Your gear turns a motor's drive through 90° and hands it on. It runs free on a fixed 3.5 mm steel shaft, in grease, at up to about 3,000 rpm. Heights are from its back face, which runs 0.05 mm off a fixed rib.

Input: a pinion of 8 teeth, module 0.5, 20°, shifted 0.3, tip radius 2.6 mm. Its axis is radial, 4.05 mm up, and its open teeth cover radii 5.1 to 10.6 mm. Reduction 4.25:1.

Output: a gear of 36 teeth, module 0.5, 20°, shifted -0.3, on a parallel shaft 12 mm away, from 2.75 to 5.15 mm up, turning three times slower. Its tips reach in to 2.6 mm from your axis. Below it that shaft carries a ring 5 mm across.

Another gear on your own shaft begins at 7.15 mm. Stall torque at your gear is 14 mN m. We need 2,000 a year.

The ratios fix 34 face teeth for the input and 12 spur teeth for the output. I mould both as one piece in acetal, which slides well on the steel shaft. The bore is 3.6 mm, 0.1 mm over the shaft, with a lead-in.

The disc is limited by the ring on the next shaft: 12 - 2.5 leaves a radius of 9.5 mm. I use 9.2 mm and keep 0.3 mm. Its thickness is 1.3 mm, and the rib behind it takes the pinion's push.

A face tooth changes shape with its radius, so I keep the teeth narrow, from 8.3 to 9.15 mm, and shape each end as the rack that rolls on the pinion there. The load is small: 14 mN m at 8.5 mm is 1.6 N. The teeth are 1.05 mm high and end at 2.35 mm, 0.4 mm under the output gear that passes over them.

The 12 teeth run the full length of 7.05 mm and so act as the spacer to the next gear, with 0.1 mm of play.

The model, in CadQuery:

```python
"""Crown gear."""

import math
import cadquery as cq

MODULE = 0.5
PRESSURE_ANGLE = 20
BACKLASH = 0.06
PINION_TEETH = 8
CROWN_TEETH = 34
SMALL_TEETH = 12
PINION_SHIFT = 0.3
SPUR_SHIFT = 0.3
SMALL_ROOT_R = 2.5
SMALL_TIP_R = 3.62
CROWN_RATIO = CROWN_TEETH / PINION_TEETH
GEAR_BORE = 3.6
END_PLAY = 0.1
CROWN_IN_R, CROWN_OUT_R, CROWN_DISC_T, CROWN_TOOTH_H, CROWN_ROOT_DEPTH = 8.3, 9.2, 1.3, 1.05, 2.75
FINAL_L = 4.2
EYELET_FLANGE_T = 0.5
GEAR_SPACER_L = 3.1
CHAMFER = 0.3
MOTOR_Y = 11.1
AXLE_BOSS_END = 6
CROWN_AT = MOTOR_Y - CROWN_ROOT_DEPTH - CROWN_DISC_T
FIRST_STEP_AT = AXLE_BOSS_END + EYELET_FLANGE_T + GEAR_SPACER_L + 2 * END_PLAY
SECOND_STEP_AT = FIRST_STEP_AT + FINAL_L + 2 * END_PLAY
CROWN_L = SECOND_STEP_AT - END_PLAY - CROWN_AT


def polar(radius, degrees):
    return (radius * math.cos(math.radians(degrees)), radius * math.sin(math.radians(degrees)))


def half_tooth_angle(teeth, shift, radius, backlash=BACKLASH):
    """Half the angle, in radians, that an involute tooth fills at this radius."""
    alpha = math.radians(PRESSURE_ANGLE)
    pitch_r = MODULE * teeth / 2
    thickness = MODULE * (math.pi / 2 + 2 * shift * math.tan(alpha)) - backlash
    local = math.acos(min(1, pitch_r * math.cos(alpha) / radius))
    return thickness / (2 * pitch_r) + (math.tan(alpha) - alpha) - (math.tan(local) - local)


def gear_outline(teeth, shift, root_r, tip_r, backlash=BACKLASH):
    """Involute spur teeth with full round roots, the first one centred on +x."""
    base_r = MODULE * teeth / 2 * math.cos(math.radians(PRESSURE_ANGLE))
    mid_r = (base_r + tip_r) / 2
    foot, middle, tip = [math.degrees(half_tooth_angle(teeth, shift, r, backlash)) for r in (base_r, mid_r, tip_r)]
    step = 360 / teeth
    outline = cq.Workplane("XY").moveTo(*polar(base_r, -foot))
    for at in (k * step for k in range(teeth)):
        outline = (
            outline
            .threePointArc(polar(mid_r, at - middle), polar(tip_r, at - tip))
            .threePointArc(polar(tip_r, at), polar(tip_r, at + tip))
            .threePointArc(polar(mid_r, at + middle), polar(base_r, at + foot))
            .threePointArc(polar(root_r, at + step / 2), polar(base_r, at + step - foot))
        )
    return outline.close()


def small_teeth():
    return gear_outline(SMALL_TEETH, SPUR_SHIFT, SMALL_ROOT_R, SMALL_TIP_R)


def crown_tooth_section(radius):
    """At each radius a face gear's tooth is the rack that rolls on the pinion there."""
    rolling_r = radius / CROWN_RATIO
    slope = math.tan(math.acos(MODULE * PINION_TEETH / 2 * math.cos(math.radians(PRESSURE_ANGLE)) / rolling_r))
    half = rolling_r * (math.pi / PINION_TEETH - half_tooth_angle(PINION_TEETH, PINION_SHIFT, rolling_r)) - BACKLASH
    pitch_z, tip_z = CROWN_DISC_T + CROWN_ROOT_DEPTH - rolling_r, CROWN_DISC_T + CROWN_TOOTH_H
    root, tip = half + (pitch_z - CROWN_DISC_T) * slope, half + (pitch_z - tip_z) * slope
    return (
        cq.Workplane("YZ", origin=(radius, 0, 0))
        .polyline([(-root, CROWN_DISC_T), (root, CROWN_DISC_T), (tip, tip_z), (-tip, tip_z)])
        .close()
        .val()
    )


tooth = cq.Solid.makeLoft([crown_tooth_section(CROWN_IN_R), crown_tooth_section(CROWN_OUT_R - 0.05)], True)
crown_teeth = (
    cq.Workplane("XY")
    .polarArray(0, 180 / CROWN_TEETH, 360, CROWN_TEETH)
    .eachpoint(lambda loc: tooth.moved(loc))
)
gear = (
    cq.Workplane("XY")
    .circle(CROWN_OUT_R)
    .extrude(CROWN_DISC_T)
    .union(crown_teeth)
    .union(small_teeth().extrude(CROWN_L))
    .faces("<Z")
    .workplane()
    .hole(GEAR_BORE)
    .faces("<Z")
    .edges(cq.selectors.RadiusNthSelector(0))
    .chamfer(CHAMFER)
)

result = gear
```
